A saddle runs along a guide rail under pleated covers. Each end of the saddle needs a piece that takes a cover's end, keeps slurry out, and lets the fixed parts on the track pass beneath.

Datum: x = 0 in the middle of the side frame, z = 0 on the rail pad.
- Saddle end face: x from -98 to 83, z from 40 to 75. A 2 mm skirt hangs on each side.
- Pad: x from -72 to 68. The beam's top lies at z = -12.
- Passing below: the rail, up to z = 22; a chain guide, up to 24; a buffer 25 mm across at x = 38, z = 14.
- A proximity switch fills x from 54 to 68 and reaches z = 14. It senses any metal within 4 mm, and this part must trigger it.
- The pleated cover spans x = -96 to 96, up to z = 65. Its last fold, 18 mm deep, is bonded and sealed to this part. The bridge's sheet cover begins at z = 76.
- The only steady load is the pleats' pull.
- Four per machine, 120 a year.

The neighbours all lie in one cross-section, so a flat plate does the job: 6 mm S235, laser-cut, powder-coated and fixed with two M5 screws to the saddle's end. It spans x = -100 to 85, which also covers the ends of both skirts. It rises to z = 76, where the sheet cover begins, and so backs the pleats' top edge; their outer side stands 11 mm past it, which leaves 7 mm of the last fold's 18 to bond and seal there.

The lower edge hangs to z = -7 on both sides of the pad, 5 mm above the beam and 6 mm from the pad's edges. Between those feet a notch rises to z = 32. That leaves 5.5 mm over the buffer, the tallest thing that passes.

The switch needs metal much closer. From x = 54 outward, the notch stops at z = 16 and leaves a tongue that passes 2 mm over the switch, half of its range. The tongue's edge is 3.5 mm clear of the buffer. No separate flag is needed.

The model, in OpenSCAD:

```openscad
/*
Apron. Takes the end of a bellows. The buffer passes through its notch, and its tongue passes over the home switch.

Heights are counted from the floor: the rail pad, z = 0 in the brief, lies at z = 1127 here.
*/

$fn = 96;
eps = 0.01;

CLEARANCE = 5.5;  // M5
SHEET = 2;
PLATE = 6;
SIDE_TOP = 1115;
GUIDE_H = 40;
PAD_T = 12;
SWITCH_H = 14;
SWITCH_ASIDE = 23;
SWITCH_GAP = 2;
FLAG_ASIDE = SWITCH_ASIDE - SWITCH_H / 2;
FLAG_H = SWITCH_H + SWITCH_GAP;
Y_PAD_X = [-72, 68];
Y_PAD_TOP = SIDE_TOP + PAD_T;
Y_BUFFER_X = 38;
SADDLE_X = [-98, 83];
SADDLE_Z = Y_PAD_TOP + GUIDE_H;
SADDLE_T = 35;
SADDLE_TOP = SADDLE_Z + SADDLE_T;
SKIRT_Z = SIDE_TOP + 5;

APRON_SCREWS = [for (x = [-30, 60]) [x, SADDLE_TOP - 5]];

left = SADDLE_X[0] - SHEET;
right = SADDLE_X[1] + SHEET;
pad = [Y_PAD_X[0] - 6, Y_PAD_X[1] + 6];
head = Y_PAD_TOP + 32;
step = Y_BUFFER_X + FLAG_ASIDE;
flag = Y_PAD_TOP + FLAG_H;
head_r = 4;
flag_r = 2;

// Points of a quarter arc about c, from angle a to angle b.
function arc(c, r, a, b, n = $fn / 4) =
    [for (i = [0:n]) let (t = a + (b - a) * i / n) c + r * [cos(t), sin(t)]];

notch = concat(
    [[pad[0], SKIRT_Z]],
    arc([pad[0] + head_r, head - head_r], head_r, 180, 90),
    arc([step - head_r, head - head_r], head_r, 90, 0),
    arc([step + flag_r, flag + flag_r], flag_r, 180, 270),
    arc([pad[1] - flag_r, flag - flag_r], flag_r, 90, 0),
    [[pad[1], SKIRT_Z]]
);

module outline() {
    polygon(concat(
        [[left, SKIRT_Z]],
        notch,
        [[right, SKIRT_Z], [right, SADDLE_TOP + 1], [left, SADDLE_TOP + 1]]
    ));
}

module apron() {
    // Sketch plane (x, z)
    rotate([90, 0, 0])
        difference() {
            linear_extrude(PLATE, center = true)
                outline();
            // Clearance holes
            for (p = APRON_SCREWS)
                translate(p)
                    cylinder(d = CLEARANCE, h = PLATE + 2 * eps, center = true);
        }
}

apron();
```
